This piece fills each end of a toy robot's front cross channel and joins three members there: channel, side beam and upright. Take the inner face of the channel's end flange as datum, and the centre of its middle hole as origin.

The side beam's two M4 screws come through the flange at 8 mm either side of the origin and reach 4.5 mm past the datum. A 4 mm pin sits at the origin. The upright's two M4 screws run square to these, 8.5 mm in from the datum and also at 8 mm either side. They pass right through into the upright, and their heads, 7.6 mm across, bear on this piece at the channel's open side.

The channel is 27 mm wide inside, with 1.5 mm bend radii. Its web lies 4.5 mm from the origin and its open edge 4 mm the other way. Each upright screw may pull with 90 N. Quantity: 4,000 a year.

Two pairs of screws cross at right angles in a space 8.5 mm deep, so a solid block suits better than bent sheet. It is sawn from 6061-T6 bar, drilled, tapped and anodised.

The section is 8 x 14 mm and the length 24 mm. It lies on the web and stays 0.5 mm inside the open edge. Edges of 1.6 mm radius clear the channel's bends. The 14 mm leaves a flat up to 12.4 mm from the flange, and the upright's screw heads reach 12.3 mm.

The side beam's threads are 6 mm deep for 4.5 mm of screw. Their drill runs on into the upright's 4.2 mm cross holes, which start at 6.4 mm, so the two sets of screws stay 2 mm apart. The middle hole is 4.0 mm, which grips the spring pin.

CAD program (CadQuery, mm):

```python
"""Corner block. Fills an end of the front channel, and carries the pull of the upright's screws to those of the side beam."""

import cadquery as cq

GRID = 8
HOLE = 4.2  # for M4
M4 = 4
M4_CORE = 3.3
CHANNEL_T = 1.5
CHANNEL_DROP = 6  # from the web's outside to the holes in the flanges
CROSS_L = 100
CORNER_L, CORNER_W, CORNER_T, CORNER_R, CORNER_THREAD = 24, 14, 8, 1.6, 6
BORE = 4
SIDE_X = CROSS_L / 2
POST_X = 5 * GRID

CORNER_TOWER_Z = SIDE_X - CHANNEL_T - POST_X

SCREWS = [(-GRID, 0), (GRID, 0)]


def blind_threads(thread, drilled):
    """The M4 holes from z = 0 upward."""
    threads = cq.Workplane("XY").pushPoints(SCREWS).circle(M4 / 2).extrude(thread)
    cores = cq.Workplane("XY").pushPoints(SCREWS).circle(M4_CORE / 2).extrude(drilled)
    return threads.union(cores)


block = (
    cq.Workplane("YZ")
    .moveTo(CHANNEL_T - CHANNEL_DROP + CORNER_T / 2, CORNER_W / 2)
    .rect(CORNER_T, CORNER_W)
    .extrude(CORNER_L / 2, both=True)
    .edges("|X")
    .fillet(CORNER_R)
)
bore = cq.Workplane("XY").circle(BORE / 2).extrude(CORNER_W)  # for the spring pin
cross_holes = (
    cq.Workplane("XZ", origin=(0, 0, CORNER_TOWER_Z))
    .pushPoints(SCREWS)
    .circle(HOLE / 2)
    .extrude(CORNER_T, both=True)
)

result = block.cut(bore).cut(cross_holes).cut(blind_threads(CORNER_THREAD, CORNER_TOWER_Z))
```
